Under the module shelves of a rack power system, two cross members bridge an open-topped case and keep the thin shelf floor from sagging; with two in each system that makes 4,000 a year. Each rests on the case's top flanges, which run from 207 to 221 mm either side of the middle and have M3 nuts at ±212.5 mm. The shelf floor lies flat 2 mm above those flanges, and mains wires pass 21 mm below them. Allow 120 N spread along each member and less than 1 mm of sag.

A flat strip 26 mm wide and 2 mm thick over the 414 mm gap would sag about 31 mm under 120 N. The depth has to come from below, since the shelf leaves only 2 mm on top.

So the strip becomes a channel with both edges turned down 14 mm, which keeps 7 mm from the mains wires. Its second moment is about 2,660 mm⁴, and the sag 5 x 120 x 414³ / (384 x 205,000 x 2,660) = 0.2 mm.

The stiffeners stop at ±203 mm so that they drop between the flanges, and an 18 mm wide tongue of the web lies on each flange. One countersunk M3 screw an end stays flush under the shelf. Galvanised steel, turret punched and bent, needs no further coat inside the housing.

The part in CadQuery (millimetres):

```python
"""Shelf bearer."""

import cadquery as cq

HALF = 221  # middle to the outside of the walls
T_CASE = 1.5
T_EAR = 2
HEAD = {3: 5.6, 4: 7.5}  # countersunk heads, undercut for thin sheet
FLANGE_W = 14
BEARER_W = 24
STIFFENER_H = 14
TOP_SCREW_Y = 212.5
STIFFENER_Y = HALF - FLANGE_W - 4
INSIDE = HALF - T_CASE


def sunk_hole(thread, t):
    return round(max(thread + 0.5, HEAD[thread] - 1.4 * t), 1)


def channel(width, t, half, depth):
    """A web over the cases' top flanges, with two stiffeners that hang between them."""
    web = cq.Workplane("XY").box(width - 3 * t, 2 * half, t, centered=(True, True, False))
    inside = (
        cq.Workplane("XY", origin=(0, 0, -depth))
        .box(width - t, 2 * STIFFENER_Y, depth, centered=(True, True, False))
        .edges("|Y and >Z")
        .fillet(t)
    )
    return (
        cq.Workplane("XY", origin=(0, 0, -depth))
        .box(width + t, 2 * STIFFENER_Y, depth + t, centered=(True, True, False))
        .edges("|Y and >Z")
        .fillet(2 * t)
        .cut(inside)
        .union(web)
    )


bearer = (
    channel(BEARER_W, T_EAR, INSIDE, STIFFENER_H)
    .faces(">Z")
    .workplane(origin=(0, 0, T_EAR))
    .pushPoints([(0, -TOP_SCREW_Y), (0, TOP_SCREW_Y)])
    .cskHole(sunk_hole(3, T_EAR), HEAD[3], 90)
)

result = bearer
```
